Two of these carry the front and rear legs of a 30 g walking toy, at 59 rpm and with at most 3.7 mN·m. Measured from the middle plane, each turns in plain 2.15 mm holes in two plastic walls, from 7.3 to 10.0 mm on one side and from 6.6 to 10.0 mm on the other, with 0.25 mm of end play each way. A child pushes a plastic leg onto each end with about 30 N; the leg's bore is 2.15 mm, has a flat 0.63 mm from the axis, which a ramp reaches between 10.6 and 11.5 mm out, and ends in a floor at 18.0 mm. Over the last 3.5 mm before the floor, four crush ribs, two on the flat and two opposite, grip the axle and hold the leg on. Both legs' flats must face the same way, and 200,000 axles are needed a year.

I cut the axle from 2.0 mm plated steel wire. The torque hardly matters: 3.7 N·mm gives 3.7/1.57 = 2.4 MPa in torsion in the round wire, and less than twice that at a flat. Steel earns its place by staying straight when a child pushes on the legs, and by running smoothly in plastic holes. Wire also needs no machining on its bearing surface.

The length is 36 mm, so each end meets the floor of its leg, and the two legs keep the axle in place.

Each end has a flat 0.6 mm from the axis, which is 0.4 mm deep and leaves 0.03 mm under the leg's own flat. It starts 10.6 mm from the middle. Even with the end play taken up, the flat stays 0.35 mm outside the wall, and only round wire turns in the bearing.

Both flats lie in one plane and on the same side, which sets the legs to each other without any adjustment. Chamfers of 0.3 mm on the ends find the holes.

CAD program (CadQuery, mm):

```python
"""Axle."""

import cadquery as cq

SHAFT_D = 2.0
FLAT_X, FLAT_Z = 0.6, 10.6  # the flat on each shaft end: from the axis, and where it starts outside the wall
LEAD_IN = 0.3
AXLE_L = 36

flat_l = AXLE_L / 2 - FLAT_Z

wire = (
    cq.Workplane("XY")
    .circle(SHAFT_D / 2)
    .extrude(AXLE_L / 2, both=True)
    .faces("<Z or >Z")
    .edges()
    .chamfer(LEAD_IN)
)
for z in (-AXLE_L / 2, FLAT_Z):
    wire = wire.cut(
        cq.Workplane("XY", origin=(FLAT_X, 0, z))
        .box(SHAFT_D, SHAFT_D, flat_l, centered=(False, True, False))
    )

result = wire
```
